This part closes one end of a robot wrist's barrel and carries the bearing on which the hand's free fork cheek pitches. Measure from the barrel's centre along the pitch axis. The barrel ends at 18 mm, with a 35.06 mm bore, a 43 mm outside and three M2 threads on a 19.5 mm radius at 90°, 210° and 330°, clockwise as seen from outside; a loose cable inside needs the room up to 15 mm, and leaves through the bearing's bore. The bearing is 10 × 19 × 5 mm, its outer face at 22.5 mm, and the cheek sweeps past at 23.5 mm, over the three threads but not over 240°, where a cable bracket needs one M2 screw at 19.2 mm radius. The bearing brings up to 160 N radially, indoors; 500 are needed a year.

The bearing must run true to the barrel, so the locating spigot and the bearing seat matter most. Both are round about one axis, which makes this a turned part in 6061-T6, with the screw holes drilled afterwards and the fits masked when it is anodised.

The spigot is 35 mm across and 2 mm long, 0.06 mm under the bore. It ends at 16 mm and stays clear of the cable. The seat is 18.99 mm, a light press, and 5 mm deep, against a 1.5 mm lip with a 16 mm opening. At 160 N it sees under 2 MPa.

The flange is 4.5 mm thick, which brings its face level with the bearing and leaves 1 mm to the cheek. The screw heads must not stand out there, so their counterbores are 2.2 mm deep for 2 mm heads. At 4.6 mm across they break slightly through the rim. The bracket's M2 thread uses the full flange thickness.

CAD program (CadQuery, mm):

```python
"""Idler cap. The origin is the barrel's centre, x runs along the pitch axis, and the cap stands on the -x side."""

import math
import cadquery as cq

CLEAR = {2: 2.4, 2.5: 2.9, 3: 3.4, 4: 4.5, 6: 6.6}
CAP_HEAD = {2: 3.8, 2.5: 4.5, 3: 5.5, 4: 7, 6: 10}
BEARINGS = {"684": (4, 5.6, 9, 4), "688": (8, 10.6, 16, 5), "6800": (10, 12.9, 19, 5)}
TIGHT = 0.01
BARREL_D, BARREL_L, CAP_T, CAP_SCREW_R = 43, 36, 4.5, 19.5
CAP_SCREWS = {1: range(14, 360, 72), -1: range(90, 360, 120)}   # at the barrel's +x end, and at its -x end for this cap; from +y toward +z
ACTUATOR_D = 35
BRACKET_ANGLE = 240
BRACKET_SCREW_R = 19.2


def polar(r, angle):
    return r * math.cos(math.radians(angle)), r * math.sin(math.radians(angle))


def idler_cap_profile():
    r, spigot, inner, outer = BARREL_D / 2, ACTUATOR_D / 2, BARREL_L / 2, BARREL_L / 2 + CAP_T
    seat, bore = outer - BEARINGS["6800"][3], (BEARINGS["6800"][2] - TIGHT) / 2
    return [(8, inner - 2), (spigot - 0.4, inner - 2), (spigot, inner - 1.6), (spigot, inner), (r - 0.3, inner), (r, inner + 0.3), (r, outer - 0.6), (r - 0.6, outer),
            (bore + 0.3, outer), (bore, outer - 0.3), (bore, seat), (8, seat)]


cap = (
    cq.Workplane("XY")
    .polyline([(-depth, radius) for radius, depth in idler_cap_profile()])
    .close()
    .revolve(360, (0, 0), (1, 0))
)

outer_face = cq.Workplane("YZ", origin=(-BARREL_L / 2 - CAP_T, 0, 0))
cap_screws = [polar(CAP_SCREW_R, angle) for angle in CAP_SCREWS[-1]]
screw_heads = outer_face.pushPoints(cap_screws).circle((CAP_HEAD[2] + 0.8) / 2).extrude(2.2)
screw_holes = outer_face.pushPoints(cap_screws).circle(CLEAR[2] / 2).extrude(CAP_T)
bracket_hole = outer_face.pushPoints([polar(BRACKET_SCREW_R, BRACKET_ANGLE)]).circle(1).extrude(CAP_T)

result = cap.cut(screw_heads).cut(screw_holes).cut(bracket_hole)
```
